This hub stands on the side wall of a pipe crawler. It holds a wheel axle's bearing, and the scanning arm swings and locks on its outside. Distances run outward from the wall.

- Wall: 21 mm bore, 10 mm deep; four M3 screws from inside on a 29 mm circle; a 3 mm dowel hole at 14.5 mm radius, midway between two of the screws.
- Inside: a 12 x 24 x 6 bearing from 11 to 17 mm, whose outer ring must be free to slide 0.25 mm inward, then a 24 x 5 shaft seal. The 16 mm axle passes through the rest.
- Outside: two plastic bushes of 34 mm bore, at 0.3 to 4.5 and 18.5 to 22.7 mm.
- Between them a rack-shaped shoe, 13.5 mm long, centred at 11.5 mm, module 0.6, 25-degree flanks, pitch line at 18 mm radius. It must lock every 6 degrees, with a tooth in line with the dowel.
- Holds 17 N m from the arm and 500 N from the axle.
- Wet site use. 120 a year.

Steps of 6 degrees mean 60 teeth, and with module 0.6 the pitch diameter is 36 mm, as the shoe asks. The roots then lie at 34.5 mm. I make both journals 33.9 mm, so they run in the bushes and also let the hob run out over them. The teeth cover just the shoe's 13.5 mm.

The arm's torque goes into the wall through a pressed-in 3 mm dowel: 17 / 0.0145 = 1,170 N, or about 100 MPa on 4 mm of its length in the aluminium. It also sets the teeth at the right angle.

Inside, the 24 mm seat is bored to 10.75 mm from the wall, which leaves the bearing its 0.25 mm. A 17 mm hole clears the axle. The M3 threads stop short of the seat, but leave only 0.95 mm of wall to the journal.

It is turned from 303 stainless, which needs no coating on journals and teeth. Bearing seat and outer journal come from one chucking, so the arm and the axle share one centre line.

The part in CadQuery (millimetres):

```python
"""Toothed hub."""

import math
import cadquery as cq

PITCH = {3: 0.5, 4: 0.7, 5: 0.8, 6: 1, 8: 1.25, 10: 1.5}
LEAD_IN = 0.5
SLIP = 0.03  # comes off a shaft that slides into its seat
TIGHT = 0.03  # goes on a made shaft that is pressed in, and comes off the reamer for a dowel
WALL_X = 63
DOWEL_IN = 5
AXLE_HOLE = 17
HUB_L = 23
HUB_SPIGOT = 21
HUB_SEAT = 4
HUB_PCD = 29
HUB_BEARING_Z = 11
AXLE_FLOAT = 0.25  # an axle's outer rings slide in their hubs, so far off each shoulder, and the body's tolerances can't pinch them
AXLE_BEARING = (12, 24, 6, 15.8)
BRACKET_X = 64.5
BRACKET_W = 20
TILT_JOURNAL = 34
LOCK_MODULE = 0.6
LOCK_TEETH = 60
LOCK_ANGLE = 25
SHOE_L = 13.5
TOOTHED_D = LOCK_MODULE * (LOCK_TEETH + 2)
TEETH_FROM, TEETH_TO = (BRACKET_X - WALL_X + (BRACKET_W + side * SHOE_L) / 2 for side in (-1, 1))


def polar(r, angle):
    return r * math.cos(math.radians(angle)), r * math.sin(math.radians(angle))


def ring_of(pcd, count, first=45):
    return [polar(pcd / 2, first + k * 360 / count) for k in range(count)]


def spun(outline):
    """The solid that an outline of (diameter, z) sweeps about z."""
    return cq.Workplane("XZ").polyline([(d / 2, z) for d, z in outline]).close().revolve(360, (0, 0, 0), (0, 1, 0))


def sink(points, steps):
    """Cutters for a hole at each point of the face at z = 0, going up into the hub; steps are (diameter, depth)."""
    cutter = spun([(0, 0), *steps]).val()
    return cq.Workplane("XY").pushPoints(points).eachpoint(lambda place: cutter.moved(place))


def point_of(d):
    return d / 2 * math.tan(math.radians(20))


def tapped(points, d, depth):
    core, drilled = d - PITCH[d], depth + 3 * PITCH[d]
    return sink(points, [(d, 0), (d, depth), (core, depth), (core, drilled), (0, drilled + point_of(core))])


def tooth_gaps(teeth, width, module, angle):
    """A ring around involute teeth with one tooth on +x; their tips run out past the blank."""
    pitch, pressure = module * teeth / 2, math.radians(angle)
    base, root, tip = pitch * math.cos(pressure), pitch - 1.25 * module, pitch + 1.1 * module

    def involute(a):
        return math.tan(a) - a

    def half(r):
        return math.degrees(math.pi * module / 2 / (2 * pitch) + involute(pressure) - involute(math.acos(min(base / r, 1))))

    step = 360 / teeth
    ring = cq.Workplane("XY").circle(module * (teeth + 4) / 2).moveTo(*polar(root, -half(root)))
    for k in range(teeth):
        mid = k * step
        up, down = ([polar(r, mid + side * half(r)) for r in (root, pitch, tip)] for side in (-1, 1))
        ring = (
            ring.threePointArc(up[1], up[2])
            .lineTo(*down[2])
            .threePointArc(down[1], down[0])
            .lineTo(*polar(root, mid + step - half(root)))
        )
    return ring.close().extrude(width)


def hub_blank():
    spigot, journal, toothed = HUB_SPIGOT - SLIP, TILT_JOURNAL - 0.1, TOOTHED_D - 0.05
    floor = HUB_BEARING_Z - AXLE_FLOAT
    outside = [
        (spigot - 2 * LEAD_IN, -HUB_SEAT),
        (spigot, -HUB_SEAT + LEAD_IN),
        (spigot, 0),
        (journal - 2 * LEAD_IN, 0),
        (journal, LEAD_IN),
        (journal, TEETH_FROM),
        (toothed - 2 * LEAD_IN, TEETH_FROM),
        (toothed, TEETH_FROM + LEAD_IN),
        (toothed, TEETH_TO - LEAD_IN),
        (toothed - 2 * LEAD_IN, TEETH_TO),
        (journal, TEETH_TO),
        (journal, HUB_L - LEAD_IN),
        (journal - 2 * LEAD_IN, HUB_L),
    ]
    inside = [
        (AXLE_BEARING[1] + 1, HUB_L),
        (AXLE_BEARING[1], HUB_L - LEAD_IN),
        (AXLE_BEARING[1], floor),
        (21, floor),
        (21, floor - 1),
        (AXLE_HOLE, floor - 1),
        (AXLE_HOLE, -HUB_SEAT),
    ]
    return spun(outside + inside)


HUB_DOWEL_HOLE = (HUB_PCD / 2, 0)


def make_toothed_hub():
    """Its journals lie below the teeth's roots, so that the hob runs out over them; a dowel clocks it and takes the arm's torque."""
    return (
        hub_blank()
        .cut(tooth_gaps(LOCK_TEETH, HUB_L, LOCK_MODULE, LOCK_ANGLE))
        .cut(tapped(ring_of(HUB_PCD, 4), 3, 6.5))
        .cut(sink([HUB_DOWEL_HOLE], [(3.6, 0), (3 - TIGHT, 0.3), (3 - TIGHT, DOWEL_IN), (0, DOWEL_IN + point_of(3))]))
    )


result = make_toothed_hub()
```
